- Fixed, cantilevered axle for a hub motor with a tyre on each side. Datum: middle of the stator, outboard positive.
- Clamps: two slit blocks, bore 25.44 mm, 26 mm wide, centred at -121 and -175 mm. In each an M6 screw crosses the axle, 13.7 mm from its centre.
- Bearings: 17 mm bore, 10 mm wide, from 19 to 29 mm on both sides. An inboard lip seal for a 22.2 mm shaft lies between -29.6 and -32.8 mm.
- Stator: 17 mm bore from -19 to 19 mm, 4 mm key. Four 2.8 mm leads leave it near +7 mm and must reach the inboard end.
- Outboard: a 6 mm spacer, then an M16 x 1.5 nut.
- Room: ends within -195 and +62 mm. A spinning part of 27 mm bore surrounds it from -35 to -68 mm.
- Loads: 1,500 N at the outer tyre, +33 mm; motor torque 18 N m.
- Wet outdoor use; 6,000 a year.

The bearings limit the outer part to 17 mm, and that decides the steel. With 1,500 N at the outer tyre, the shoulder at -29 mm sees 93 N m. With a 9 mm bore its modulus is 443 mm3, so the stress is 210 MPa. 42CrMo4, quenched and tempered to a yield of 750 MPa, leaves room for the step and the key seat. In a sharp inside corner at that shoulder a crack would start, so the corner has a 0.3 mm radius, the most that the bearing's own corner clears; the peak is about 2.4 x 210 = 500 MPa.

Inboard the axle grows to 25.4 mm, which clears the 27 mm bore around it by 0.8 mm. At the clamp's face 212 N m gives 134 MPa. In between, a 22.2 mm step carries the seal.

Heavy-walled tube is turned to 249 mm long. Four leads in a square, 0.4 mm apart, measure 7.3 mm across and pass the 9 mm bore; an 8 x 16 mm window lets them out at the stator. Two milled notches, 6.6 mm long and 2.2 mm deep, take the clamp screws, so the axle can neither slide out nor spin if a clamp loosens. They lie on the underside, which the load stretches, and sharp inside corners would start a crack there too: these have a 1 mm radius, which the round screw clears. Zinc protects it.

The part in build123d (millimetres):

```python
"""Rear axle."""

import math
from build123d import *

AXLE_BLOCK_X = (243, 297)
TRACK = 836
BEARING = 10
BEARING_Z = 19
SEAT_D = 22.225
AXLE_D, AXLE_BORE, JOURNAL, AXLE_START, AXLE_END, AXLE_FLAT = 25.4, 9, 16.98, 226, 57, 2.2
AXLE_THREAD = 16
RELIEF = 13.8
KEY_SIZE, KEY_LENGTH, KEY_DEPTH, KEY_Z = 4, 16, 2.4, -7
WINDOW, WINDOW_LENGTH, WINDOW_Z = 8, 16, 7


def rect(width, height, radius=0, at=((0, 0),)):
    with BuildSketch() as s:
        with Locations(*at):
            RectangleRounded(width, height, radius) if radius else Rectangle(width, height)
    return s.sketch


def oblong(width, length, y):
    with BuildSketch() as s:
        with Locations((0, y)):
            SlotOverall(length, width, rotation=90)
    return s.sketch


def outline(points, radius=0):
    area = sum(a[0] * b[1] - a[1] * b[0] for a, b in zip(points, points[1:] + points[:1]))
    with BuildSketch() as s:
        Polygon(*(points if area > 0 else points[::-1]), align=None)
        if radius:
            fillet(s.vertices(), radius)
    return s.sketch


ALONG_X, ALONG_Y = Plane.YZ, Plane.ZX  # sketches on them have the coordinates (y, z) and (z, x)


def pull(sketch, start, end, draft=0, mode=Mode.ADD, plane=Plane.XY):
    """Extrudes a sketch from start to end along the plane's normal; with draft it narrows toward the end."""
    way = plane.z_dir * (end - start)
    faces = [plane.offset(start).location * face for face in sketch.faces()]
    return extrude([f if f.normal_at().dot(way) > 0 else -f for f in faces], amount=abs(end - start), taper=draft, mode=mode)


def cut(sketch, start, end, draft=0, plane=Plane.XY):
    pull(sketch, start, end, draft, Mode.SUBTRACT, plane)


def spin(points, mode=Mode.ADD, at=(Location(),)):
    """Revolves a section of (radius, z) points, or a sketch, about the z axis of each place."""
    section = outline(points) if isinstance(points, list) else points
    body = revolve([Plane.XZ.location * f for f in section.faces()], Axis.Z, mode=Mode.PRIVATE)
    add([place * body for place in at], mode=mode)


def thread_end(start, end):
    """An axle's M16 x 1.5 end, from the relief at its shoulder to its chamfered tip."""
    way, r = math.copysign(1, end - start), AXLE_THREAD / 2
    return [(RELIEF / 2, start), (RELIEF / 2, start + way * 2.5), (r, start + way * 2.5), (r, end - way * 1.1), (r - 1.1, end)]


def stator_seat():
    """The key seat, and the window through which the motor's leads leave the bore."""
    cut(oblong(KEY_SIZE, KEY_LENGTH, KEY_Z), JOURNAL / 2 - KEY_DEPTH, AXLE_D, plane=ALONG_X)
    cut(oblong(WINDOW, WINDOW_LENGTH, WINDOW_Z), 0, -AXLE_D, plane=ALONG_X)


SHOULDER = -BEARING_Z - BEARING
REAR_AXLE_START = AXLE_START - TRACK / 2
SEAL_SHOULDER = [(SEAT_D / 2, SHOULDER - 0.5), (SEAT_D / 2 - 0.5, SHOULDER), (JOURNAL / 2, SHOULDER)]
REAR_AXLE = [(AXLE_D / 2 - 0.8, REAR_AXLE_START), (AXLE_D / 2, REAR_AXLE_START + 0.8), (AXLE_D / 2, SHOULDER - 8), (SEAT_D / 2, SHOULDER - 6), *SEAL_SHOULDER,
             (JOURNAL / 2, 1.5 - SHOULDER), *thread_end(1.5 - SHOULDER, AXLE_END)]
FLAT_LENGTH = 6.6  # the notch in which a clamp screw lies
SHOULDER_RADIUS, NOTCH_RADIUS = 0.3, 1  # inside corners, against fatigue; the bearing's own corner clears the first


def hollow_axle(section):
    with BuildSketch() as half:
        add(outline([(AXLE_BORE / 2, section[0][1]), *section, (AXLE_BORE / 2, section[-1][1])]))
        fillet(half.vertices().sort_by_distance((JOURNAL / 2, SHOULDER, 0))[0], SHOULDER_RADIUS)
    spin(half.sketch)
    stator_seat()


with BuildPart() as p:
    hollow_axle(REAR_AXLE)
    cut(rect(FLAT_LENGTH, AXLE_D, NOTCH_RADIUS, [(x - TRACK / 2, AXLE_D - AXLE_FLAT) for x in AXLE_BLOCK_X]), -AXLE_D, AXLE_D, plane=ALONG_Y)

result = p.part
```
